A servo's aluminium case has two flat joints, one to each cover, that must keep out dust and splashes (IP54). Both use the same ring, so we need 100,000 a year. Datum: centre of the joint, z = 0 at half the depth of the ring's rebate.

The ring lies in a rebate 0.6 mm deep. Its outer wall is 39.5 × 19.5 mm with a corner radius of 1.6 mm. On the inside it is bounded by the gear plate's edge at the upper joint and by pilots at the corners of the lower one, both 37.9 × 17.9 mm over all. The cover comes down flat on the joint face, and screws pull the two into contact. Only at the middle of the lower joint's -x end does the ring meet no cover: the lead leaves there through a notch in the cover's wall, 4.7 mm wide and 2.3 mm deep, and the ring bears on the rubber boot that fills it, whose neck is 2.6 mm high before closing. Those screws run in 2.2 mm holes at (±17.8, ±7.8), which must stay inside the ring. The case may reach 70 °C. The ring is laid in by hand and must not need stretching round the corners.

The groove is only 0.8 mm wide, and its corners pass close to the screw holes. A round O-ring pulled into that rectangle would cut across the corners, so I mould the ring to the rebate's shape, on a path 38.7 × 18.7 mm with 1.4 mm corners. Its inner edge then passes each hole by 0.15 mm at the closest.

The section is a slot with round ends, 0.8 mm high and 0.6 mm wide. Closing the joint squeezes it to 0.6 mm, a quarter of its height. At the lead it presses on the boot, which is 0.3 mm higher than its notch, so ring and boot are both squeezed there. Its area is 0.40 mm², and the groove has 0.6 × 0.8 = 0.48 mm², so the rubber has room to spread and can't hold the cover open.

Silicone is soft at this small section and keeps its spring at 70 °C. The mould parts round the ring's widest line, which keeps the flash off the two faces that seal.

The model, in CadQuery:

```python
"""Case seal, drawn unsqueezed. z = 0 is its mid-height, which lies 0.3 mm inside the case from the joint face once the joint is closed."""

import cadquery as cq

SEAL_W = 0.6
SEAL_H = 0.8
SEAL_PATH = (38.7, 18.7, 1.4)

length, width, radius = SEAL_PATH
x, y = length / 2, width / 2

# Moulded to the rebate's shape, so that its corners stay outside the case screws
path = (
    cq.Workplane("XY")
    .moveTo(-x + radius, -y)
    .lineTo(x - radius, -y)
    .tangentArcPoint((x, -y + radius), relative=False)
    .lineTo(x, y - radius)
    .tangentArcPoint((x - radius, y), relative=False)
    .lineTo(-x + radius, y)
    .tangentArcPoint((-x, y - radius), relative=False)
    .lineTo(-x, -y + radius)
    .tangentArcPoint((-x + radius, -y), relative=False)
    .close()
)
seal = (
    cq.Workplane(cq.Plane(origin=(-x + radius, -y, 0), xDir=(0, 0, 1), normal=(1, 0, 0)))
    .slot2D(SEAL_H, SEAL_W)
    .sweep(path)
)

result = seal
```
